Under the carriage that moves a robot's column, a ball nut pushes with up to 760 N, and this bracket passes that force on. Taking the carriage's underside above the screw as datum, the screw's axis lies 31 mm below; the nut has a 24 mm body 22 mm long, a 6 mm flange at the rear and M3 screws 32 mm apart; and two M4 screws come down through the carriage 18 mm either side of the axis. The bracket also carries a 3 mm steel flag, with M3 holes 14 and 22 mm to the right of the axis, that must pass 1 mm over sensors whose tops are 48.5 mm down. At the ends of travel a bearing block comes to 13.8 mm in front of the bracket's middle and an end plate to 19 mm behind it.

A plain block does it: 52 mm wide, 22 mm long and 44.5 mm high, milled from 6061-T6 and anodised. Its length equals the nut's body, and it leaves 2.8 mm to the bearing block in front and 2 mm behind the flange. Its height puts the flag exactly 1 mm over the sensors.

The worst load is tipping. 760 N at 31 mm is 23.6 N·m; over the 11 mm from the screws to the block's edge this pulls each M4 screw with about 1.1 kN, which a tightened M4 holds. Their threads are 10 mm deep for that reason.

The nut's seat is bored to 24.3 mm, 0.3 mm loose, so the nut settles on the screw's line before its flange is tightened. A close seat would force the screw sideways whenever the carriage sat slightly off.

CAD program (CadQuery, mm):

```python
"""Y nut bracket."""

import cadquery as cq

pitch = {2.5: 0.45, 3: 0.5, 4: 0.7, 5: 0.8, 6: 1, 8: 1.25, 9.73: 0.907}
lead_in = 0.5
base_top = 100
sheet_t = 1.5
lid_z = base_top - sheet_t
post_l = 75
floor_z = lid_z - post_l
guide_h = 16
ball_nut_d = 24
ball_nut_l = 22
ball_nut_holes, nut_play = [(-16, 0), (16, 0)], 0.3  # a ball nut finds its screw's line, and its flange is screwed last, through the far end plate
flag_holes = (-9, -1)
y_screw_h = 29.5
bearer_h = 44.5
y_carriage_z = floor_z + bearer_h + guide_h
y_nut_drop = 44.5
y_nut_screws = [(-18, 0), (18, 0)]
y_flag_x = 23
y_nut_half = 26


def tapped(face, m, points, depth):
    """A blind thread, drilled two pitches deeper."""
    core = round((m - pitch[m]) * 20) / 20
    return (
        face.pushPoints(points)
        .hole(m, depth)
        .pushPoints(points)
        .hole(core, depth + 2 * pitch[m])
    )


def make_y_nut_bracket():
    """Hangs from the carriage and takes the ball nut"""
    axis = floor_z + y_screw_h - y_carriage_z
    seat_d = ball_nut_d + nut_play
    part = (
        cq.Workplane("XY")
        .box(2 * y_nut_half, ball_nut_l, y_nut_drop)
        .translate((0, 0, -y_nut_drop / 2))
        .faces(">Y")
        .workplane(origin=(0, 0, axis))
        .cskHole(seat_d, seat_d + 2 * lead_in, 90)
    )
    part = tapped(part.faces(">Y").workplane(origin=(0, 0, axis)), 3, ball_nut_holes, 9)
    part = tapped(part.faces(">Z").workplane(origin=(0, 0, 0)), 4, y_nut_screws, 10)
    part = tapped(
        part.faces("<Z").workplane(origin=(0, 0, 0)),
        3,
        [(y_flag_x + x, 0) for x in flag_holes],
        6.5,
    )
    return part


result = make_y_nut_bracket()
```
